- Closes the far end of a linear slide against fingers of 12 mm and falling dirt.
- Datum: slide centreline (y), mounting face (z).
- Body behind it: channel 75 wide with walls up to z = 52, and an arched cover 65 wide whose edges are at z = 60 and whose top, 41 wide, is at z = 69.
- Screw support behind it: four M3 threads at y = ±21, z = 20 and 53.
- A grease nipple lies about 30 mm behind it at y = 0, z = 24.5. The gun's coupler, up to 10 mm in diameter, must reach it.
- On the +y side, nuts slide lengthwise into a slot at z = 12.5; they need a way 7.3 high and 5.5 deep.
- The machine's surface is at z = 0. The plate must never lift the slide off it; height tolerances add up to 0.3 mm.
- It carries no load. Yearly need: 1,000.

With no load to carry, this is a 3 mm sheet of 5052-H32, laser cut and anodised. The cut outline costs nothing extra, so it follows the arched cover and then widens to 75 mm below z = 60, which also closes the ends of the side openings.

The lower edge sits at 0.5 mm. The 0.3 mm of tolerance cannot bring it down to the machine.

The grease hole is 11 mm: it passes a 10 mm coupler and still stops a 12 mm finger. A notch 5.5 deep and 7.5 high leaves the side slot open, so nuts can be added with the plate fitted.

Four 3.4 mm holes are countersunk in a jig. The sinks are 1.7 mm deep, so 1.3 mm of straight hole remains and the screw heads do not stand out.

The part in CadQuery (millimetres):

```python
"""End plate."""

import cadquery as cq

WIDTH = 75
AXIS_Z = 45  # screw and motor
CLEAR = {3: 3.4, 4: 4.5, 5: 5.5}
SUNK_HEAD = {3: 6.72, 4: 8.96}
WALL_TOP = 52
EDGE_R = 0.5  # the plate's lower corners and the notch's corners
SEAT_Z = 6  # rail seat
LOW_SLOT_Z = 12.5
LID_TOP = 69
LID_HALF = 32.5
LID_FLAT_HALF = 20.5
LID_EDGE_Z = 60
LID_R = 13
BLOCK_PORT_Z = 18.5  # grease port in the middle of the far end cap, above the rail seat
GREASE_WAY_D = 11  # in the end plate: the gun reaches the block's nipple with lid and load in place
PLATE_LIFT = 0.5  # the plate ends above the mounting face, so that only the channel bears on the machine
END_PLATE_T = 3
END_PLATE_R = 4
END_PLATE_BLEND = 1  # between each shoulder and the arch
END_NOTCH = (5.5, 7.5)  # depth, height: the switches' nuts slide through it into the low slot
END_SCREW_Y = 21
END_SCREW_Z = (-25, 8)
SIDES = (-1, 1)
END_PLATE_HOLES = [(z, s * END_SCREW_Y) for z in END_SCREW_Z for s in SIDES]


def lid_outline(top):
    """The arch of the lid's flanks, and all under it down to the walls."""
    return (
        cq.Workplane("YZ", origin=(-END_PLATE_T, 0, 0))
        .moveTo(LID_HALF, LID_EDGE_Z)
        .lineTo(LID_HALF, WALL_TOP)
        .lineTo(-LID_HALF, WALL_TOP)
        .lineTo(-LID_HALF, LID_EDGE_Z)
        .radiusArc((-LID_FLAT_HALF, top), LID_R)
        .lineTo(LID_FLAT_HALF, top)
        .radiusArc((LID_HALF, LID_EDGE_Z), LID_R)
        .close()
    )


def at_shoulder(edge):
    """Whether the edge lies where the arch meets a shoulder."""
    c = edge.Center()
    return abs(abs(c.y) - LID_HALF) < 0.01 and abs(c.z - LID_EDGE_Z) < 0.01


notch = (
    cq.Workplane("XY", origin=(-END_PLATE_T / 2, WIDTH / 2, LOW_SLOT_Z))
    .box(END_PLATE_T, 2 * END_NOTCH[0], END_NOTCH[1])
    .edges("|X")
    .fillet(EDGE_R)
)

plate = (
    cq.Workplane("YZ", origin=(-END_PLATE_T, 0, (PLATE_LIFT + LID_EDGE_Z) / 2))
    .rect(WIDTH, LID_EDGE_Z - PLATE_LIFT)
    .extrude(END_PLATE_T)
    .edges("|X and >Z")
    .fillet(END_PLATE_R)
    .edges("|X and <Z")
    .fillet(EDGE_R)
    .union(lid_outline(LID_TOP).extrude(END_PLATE_T))
    .edges("|X")
    .filter(at_shoulder)
    .fillet(END_PLATE_BLEND)
    .cut(notch)
)

# screw holes, sunk from the outer face
plate = (
    plate.copyWorkplane(cq.Workplane("ZY", origin=(-END_PLATE_T, 0, AXIS_Z)))
    .pushPoints(END_PLATE_HOLES)
    .cskHole(CLEAR[3], SUNK_HEAD[3], 90)
)

# grease way
plate = plate.copyWorkplane(
    cq.Workplane("ZY", origin=(-END_PLATE_T, 0, SEAT_Z + BLOCK_PORT_Z))
).hole(GREASE_WAY_D)

result = plate
```
